On a large printing arm, a rail holds the hose bundle above the elbow. This part carries that rail out from a mounting plate on the elbow housing. 300 are needed a year.

Datum: x forward and y sideways from the elbow's centre; z is height above the clamps' bores, whose axes lie in one level plane.

- Two clamps on the plate grip it at x = 110 and x = 300, both at y = 290, with their bores along x.
- A third clamp, carrying the rail, grips it at x = 430, y = 150, with its bore along y.
- All clamps have 40 mm round bores and are 30 mm long.
- Rail and hoses weigh about 30 kg. Allow twice gravity, 600 N, in any direction, acting at x = 652, y = 150, z = 209.
- The hall is hosed down, and the part must not hold water.

The clamps ask for a 40 mm round that runs along x, turns a right angle and runs along y. One bent tube does that without a joint. Stainless 304 needs no paint, which the clamps would bite through in a wet hall.

The worst section is at the edge of the second clamp, x = 315. From there to the load is √(337² + 140² + 209²) = 420 mm, so the moment is at most 600 × 0.42 = 252 Nm. A 40 × 2 mm tube has a section modulus of 2,160 mm³, which gives 117 MPa against a yield of about 210.

The bend's centreline radius is 80 mm, twice the diameter. It leaves 35 mm of straight tube past the second clamp and 45 mm before the third, so every clamp grips a round, straight length.

The first leg starts at x = 60, 35 mm behind its clamp. The second runs on to y = −240. Both ends are cut square, so that rubber plugs can keep the water out.

The part in CadQuery (millimetres):

```python
"""Rack tube. Here z counts from the forearm's axis, 263 mm below the axes of the clamps' bores."""

import cadquery as cq

pad = 118
high, thick, tube_radius, tube_wall = 100, 10, 20, 2
leg_y, leg_x, tube_end, bend = 290, (60, 430), -240, 80
clamp_high = 70
RACK_TOP = pad + high + thick

level = RACK_TOP + clamp_high / 2

path = (
    cq.Workplane("XY", origin=(0, 0, level))
    .moveTo(leg_x[0], leg_y)
    .lineTo(leg_x[1] - bend, leg_y)
    .tangentArcPoint((leg_x[1], leg_y - bend), relative=False)
    .lineTo(leg_x[1], tube_end)
)

tube = (
    cq.Workplane("YZ", origin=(leg_x[0], leg_y, level))
    .circle(tube_radius)
    .circle(tube_radius - tube_wall)
    .sweep(path)
)

result = tube
```
